This piece gives a stainless M4 screw its thread in the plastic lower half of a gripper clamp.

Zero is its top face, which the screw draws up against a stainless sleeve, 7 mm outside and 5.1 mm inside at the contact, with up to 1.9 kN. The screw enters 6 mm, is tightened to 1.5 N m, and comes out at every change of fingers, so the thread must not seize.

PBT-GF30 is moulded round it in a boss 11.9 mm across at the top. The plastic's far side lies 17.5 mm down, or 16.8 mm where an air channel passes, and holds air at 2 bar that must not escape up the thread. The plastic hangs on the piece with up to 470 N. The place is normally dry. A base holds four, so 8,000 a year.

Stainless on stainless tends to gall, and this thread is used again and again, so the insert is phosphor bronze. It is turned from hexagon bar, and the bar's own 7 mm flats take the screw's torque. They also give the sleeve a full ring to land on: 1,900 N over 18 mm² is 106 MPa.

The plastic hangs in a groove 5 mm in diameter and 2 mm wide, above a 2 mm foot. The ledge there is 42.4 − 19.6 = 22.8 mm², so 470 N presses with 21 MPa.

The thread is full for 7.5 mm, past the screw's 6 mm, and runs out at 9.6 mm. The drill's point ends near 12.1 mm. In a length of 14 mm that leaves a solid end of 1.9 mm, which stops air, and melt during moulding. At least 2.8 mm of plastic remains beneath.

The model, in CadQuery:

```python
"""Disc insert."""

from math import cos, radians, tan
import cadquery as cq

SCREW_D = 4
SCREW_PITCH = 0.7
DRILL_POINT = 140
THREAD_LEAD = 0.1
TAP_LEAD = 3  # pitches by which the tap's tip passes the full thread
INSERT_CHAMFER = 0.3
INSERT_GROOVE_W = 2
INSERT_FOOT = 2  # hexagon beyond the retaining groove
DISC_INSERT = dict(d=SCREW_D, pitch=SCREW_PITCH, flats=7, length=14, full_thread=7.5, drilled=11.5, groove_d=5)


def lean(length, angle):
    """How far a face at this angle runs sideways over its length."""
    return length * tan(radians(angle))


def grooved_blank(flats, length, groove_d):
    """The outside of a disc insert: the hexagon takes the screw's torque, the groove the plastic's pull."""
    end = flats / 2 - INSERT_CHAMFER
    groove = (
        cq.Workplane("XY", origin=(0, 0, INSERT_FOOT - length))
        .circle(flats)
        .circle(groove_d / 2)
        .extrude(INSERT_GROOVE_W)
    )
    chamfer = (
        cq.Workplane("XZ")
        .polyline([(end, -length), (end + INSERT_FOOT, -length), (end + INSERT_FOOT, INSERT_FOOT - length)])
        .close()
        .revolve(360, (0, 0, 0), (0, 1, 0))
    )
    return cq.Workplane("XY").polygon(6, flats / cos(radians(30))).extrude(-length).cut(groove).cut(chamfer)


def tap_reach(pitch, full_thread):
    """Depth of a blind thread with its run-out."""
    return full_thread + TAP_LEAD * pitch


def closed_insert(blank, d, pitch, full_thread, drilled, **outside):
    """An insert with a blind thread, which lets neither melt nor air through. Its face is at z = 0."""
    core, tapped = (d - pitch) / 2, tap_reach(pitch, full_thread)
    bore = (
        cq.Workplane("XZ")
        .polyline([(0, 0), (d / 2 + THREAD_LEAD, 0), (d / 2, -THREAD_LEAD), (d / 2, -tapped), (core, -tapped),
                   (core, -drilled), (0, -drilled - lean(core, 90 - DRILL_POINT / 2))])
        .close()
        .revolve(360, (0, 0, 0), (0, 1, 0))
    )
    return blank(**outside).cut(bore)


result = closed_insert(grooved_blank, **DISC_INSERT)
```
